A cast air-spring body has a tank that is open below. This part closes it and lies flat on the housing's floor. Datum: the axis of the body's round end, x along the body, mm.
- Body underside: 90 mm wide with round ends, centred at x 0 and 100, and cut flat at x -44 and 143.
- Tank opening: 65 mm wide.
- Seal: 2 mm O-ring in a groove in the body, 35.5 mm from the line between the two centres, squeezed 0.5 mm.
- M4 threads in the body, 8.5 mm deep: (-34.6, ±20), (0, ±40), (50, ±40), (100, ±40), (134.6, ±20).
- Four more M4 threads at (12.5, ±40) and (87.5, ±40) take screws that come up through the floor.
- Nothing may stand out below.
- Pressure: 0.7 MPa at most, clean dry air.
- 1,200 a year.

This is a flat pressure cover, so I cut it from 5 mm 6061-T6 plate by laser and drill the holes afterwards. Its outline follows the body but keeps full round ends, 190 x 90 mm, so it stands out 1 and 2 mm at the body's flats.

Pressure acts inside the O-ring, 71 mm wide, while the screw rows stand 80 mm apart. A 1 mm strip between the rows then carries 0.7 x (35.5 x 40 - 35.5² / 2) = 553 Nmm. That is 6 x 553 / 5² = 133 MPa, about half of the alloy's yield.

The seal area is 11,060 mm², so ten M4 screws share 7.7 kN, 770 N each. They are countersunk from below to leave the underside flat. The countersinks are 2.2 mm deep, less than half of the thickness.

The four holes for the housing's screws are plain, 4.5 mm. All fourteen lie outside the O-ring, so none needs a seal of its own. The upper face stays flat, as the groove is in the body.

The part in build123d (millimetres):

```python
"""Tank lid."""

from build123d import *

BODY_R = 45
TANK_L = 100
LID_T = 5
LID_SCREW_R = 40
CLEAR = {3: 3.4, 4: 4.5}
SINK = {3: 6.72, 4: 8.96}
MOUNT_HOLES = [(x, s * LID_SCREW_R) for x in (TANK_L / 8, 7 * TANK_L / 8) for s in (1, -1)]
LID_HOLES = [tuple(Vector(x, 0) + Vector(LID_SCREW_R, 0).rotate(Axis.Z, s * a))[:2]
             for s in (1, -1) for x, a in [(0, 150), (0, 90), (TANK_L / 2, 90), (TANK_L, 90), (TANK_L, 30)]]


def countersunk(size):
    CounterSinkHole(CLEAR[size] / 2, SINK[size] / 2, counter_sink_angle=90)


def obround(r):
    """An outline with full round ends of radius r, centred at x 0 and TANK_L."""
    with BuildSketch() as s, Locations((TANK_L / 2, 0)):
        SlotCenterToCenter(TANK_L, 2 * r)
    return s.sketch


with BuildPart() as p:
    extrude(obround(BODY_R), LID_T)
    with Locations(*MOUNT_HOLES):
        Hole(CLEAR[4] / 2)
    with Locations(*[Pos(h) * Rot(X=180) for h in LID_HOLES]):
        countersunk(4)

result = p.part
```
